Four of these carry a 105 g toy quadcopter on the ground. They break in crashes, so an owner must be able to change one with a small screwdriver.

Datum: the floor, and x outward from the craft's centre along the arm; mm.
- Seat under the arm: flat, height 72, 14.4 along x by 12.4 wide, centred on x 47.6.
- In the seat: a pilot hole for a 1.7 x 7 screw at x 47.2, and a blind hole of 3.2 diameter, over 3.5 deep, at x 51.
- The centre of mass is 81 up; the craft must not tip before 35°.
- Flat drop from 0.25 m: 0.064 J a leg, with no more than about 22 N at the foot.
- Soft lawn; every gram counts.
- 400,000 a year.

Tipping sets the stance. Feet at x 92 stand 65 mm from the craft's middle lines, which gives atan(65 / 81) = 39°. The leg therefore leans outward, and bends as it lands. To take 0.064 J at 22 N it must give about 6 mm, so I want it slender and tough: polypropylene, injection moulded.

The section is a channel open to the inner side, with a 0.8 mm web behind a shallow groove in the outer face. Its flanges grow from 0.8 mm near the foot to 1.75 mm at height 46, where a landing bends it most, and thin again above. That it stays linear to 22 N is an estimate to be tested.

One screw passes the 1.7 mm top plate, and a 3 mm peg beside it stops the leg from turning. Because the leg slants away and the channel is open, a driver reaches the screw straight from below. The foot flares to 15.6 mm against sinking in, and is hollow.

CAD program (CadQuery, mm):

```python
"""Leg."""

import math
import cadquery as cq

DRAFT = math.tan(math.radians(0.75))
LEG_CLEAR = 1.8
WELL_R = 1.5
ROOT_SCREW_X = 51
LEG_SCREW_X = 47.2
LEG = [(4, 91.2, 4.3, 4.3, 2.1), (14, 87.6, 3.5, 3.7, 3.5), (29, 81.2, 3.2, 3.8, 4.6), (44, 72.4, 3.6, 4.6, 5), (59, 59.8, 5.2, 5.6, 5), (72, 47.6, 7, 6, 4.5)]
GROOVE = [(12, 0.7), (15, 1.5), (20, 1.9), (44, 2.5), (61, 3.1), (66, 2.8), (69, 1.3)]  # height, half width
GROOVE_DEPTH, LEG_WALL, LEG_PLATE, LEG_PEG_H, CHANNEL_FROM = 1.2, 0.8, 1.7, 3.5, 8
LEG_FLANGE = [(8, 0.8), (18, 1), (32, 1.3), (46, 1.75), (60, 1.35), (72, 0.8)]  # height, thickness; thickest where a landing bends it most
FOOT_X, FOOT_R = 92, 7.7


def between(rows, x):
    """The row at x, on smooth curves through the rows that never overshoot them."""
    k = min(max(sum(r[0] <= x for r in rows) - 1, 0), len(rows) - 2)
    step = rows[k + 1][0] - rows[k][0]
    t, out = (x - rows[k][0]) / step, []
    for i in range(1, len(rows[0])):
        rates = [(b[i] - a[i]) / (b[0] - a[0]) for a, b in zip(rows, rows[1:])]
        slopes = [rates[0], *(2 * p * q / (p + q) if p * q > 0 else 0 for p, q in zip(rates, rates[1:])), rates[-1]]
        out.append((1 - t) ** 2 * ((1 + 2 * t) * rows[k][i] + t * step * slopes[k]) + t * t * ((3 - 2 * t) * rows[k + 1][i] + (t - 1) * step * slopes[k + 1]))
    return out


def steps(a, b, count):
    return [a + (b - a) * k / count for k in range(count + 1)]


def turned(points, at=(0, 0), rounds=()):
    """A solid of revolution about the upright through at, from (radius, z) points; rounds: (index, radius) of corners."""
    profile = cq.Sketch().polygon([*points, points[0]])
    for k, radius in rounds:
        profile = profile.reset().vertices(cq.selectors.NearestToPointSelector((*points[k], 0))).fillet(radius)
    return cq.Workplane("XZ").placeSketch(profile.reset()).revolve(360, (0, 0, 0), (0, 1, 0)).translate((*at, 0))


def oval(z, x, a, b, full):
    turns = [math.radians(t) for t in range(0, 360, 18)]
    radii = [(abs(math.cos(t)) ** full + abs(math.sin(t)) ** full) ** (-1 / full) for t in turns]
    points = [cq.Vector(x - a * r * math.cos(t), b * r * math.sin(t), z) for t, r in zip(turns, radii)]
    return cq.Wire.assembleEdges([cq.Edge.makeSpline(points, periodic=True, parameters=steps(0, 1, 20))])


def leg_face(z):
    """x of the leg's outer face at z, and how much its slant stretches a depth along x."""
    low, here, high = [sum(between(LEG, z + dz)[:2]) for dz in (-1, 0, 1)]
    return here, math.hypot(1, (high - low) / 2)


def trough(z, floor, mouth, half, radius):
    """The section at z of a groove along the leg, open toward mouth, with draft."""
    flare = DRAFT * abs(mouth - floor)
    points = [(mouth, half + flare), (floor, half), (floor, -half), (mouth, -half - flare)]
    section = cq.Wire.makePolygon([cq.Vector(x, y, z) for x, y in points], close=True)
    return section.fillet2D(radius, [v for v in section.Vertices() if abs(v.X - floor) < 1e-5])


def loft(sections):
    return cq.Workplane(obj=cq.Solid.makeLoft(sections))


def half_space(origin, normal):
    """A block big enough to keep all of the leg on the normal's side of a plane."""
    return cq.Workplane(cq.Plane(origin=origin, xDir=(0, 1, 0), normal=normal)).rect(300, 300).extrude(150)


def leg_channel(grow):
    """Cores the leg from its inner side."""
    top, sections = LEG[-1][0], []
    for z in steps(CHANNEL_FROM, top, 8):
        (face, stretch), (x, a, b, _) = leg_face(z), between(LEG, z)
        sections.append(trough(z, face - (GROOVE_DEPTH + LEG_WALL - grow) * stretch, x - a - 2, b - between(LEG_FLANGE, z)[0] + grow, 0.8))
    return (
        loft(sections)
        .intersect(half_space((LEG_SCREW_X, 0, top - LEG_PLATE + grow), (-DRAFT, 0, -1)))
        .intersect(half_space((FOOT_X, 0, CHANNEL_FROM + 1 - grow), (-0.1, 0, 1)))
    )


def make_leg():
    top, groove = LEG[-1][0], []
    for z in steps(GROOVE[0][0], GROOVE[-1][0], 14):
        (face, stretch), (half,) = leg_face(z), between(GROOVE, z)
        groove.append(trough(z, face - GROOVE_DEPTH * stretch, face + 2, half, 0.45 * half))
    foot = turned([(0, 0), (FOOT_R - 0.9, 0), (FOOT_R + 0.7, 2.2), (5.2, 4.4), (1, 9.2), (0, 9.2)], (FOOT_X, 0), [(2, 1.5), (3, 3)])
    peg = turned([(0, top - 0.5), (WELL_R, top - 0.5), (WELL_R, top + LEG_PEG_H - 0.4), (WELL_R - 0.4, top + LEG_PEG_H), (0, top + LEG_PEG_H)], (ROOT_SCREW_X, 0))
    screw_hole = cq.Workplane("XY", origin=(LEG_SCREW_X, 0, top)).circle(LEG_CLEAR / 2).extrude(-2 * LEG_PLATE)
    return (
        loft([oval(z, *between(LEG, z)) for z in steps(LEG[0][0], top, 8)])
        .union(foot)
        .cut(loft(groove))
        .cut(leg_channel(0))
        .cut(sole_hollow(0))
        .union(peg)
        .cut(screw_hole)
    )


def sole_hollow(grow):
    """Cores the foot."""
    wall = [(FOOT_R - 1.8, -1), (FOOT_R - 1.9, 2), (4.1, 3.6), (1.9, 6.8)]
    return turned([(0, -1), *((r + grow, z + grow) for r, z in wall), (0, wall[-1][1] + grow)], (FOOT_X - 0.2, 0))


result = make_leg()
```
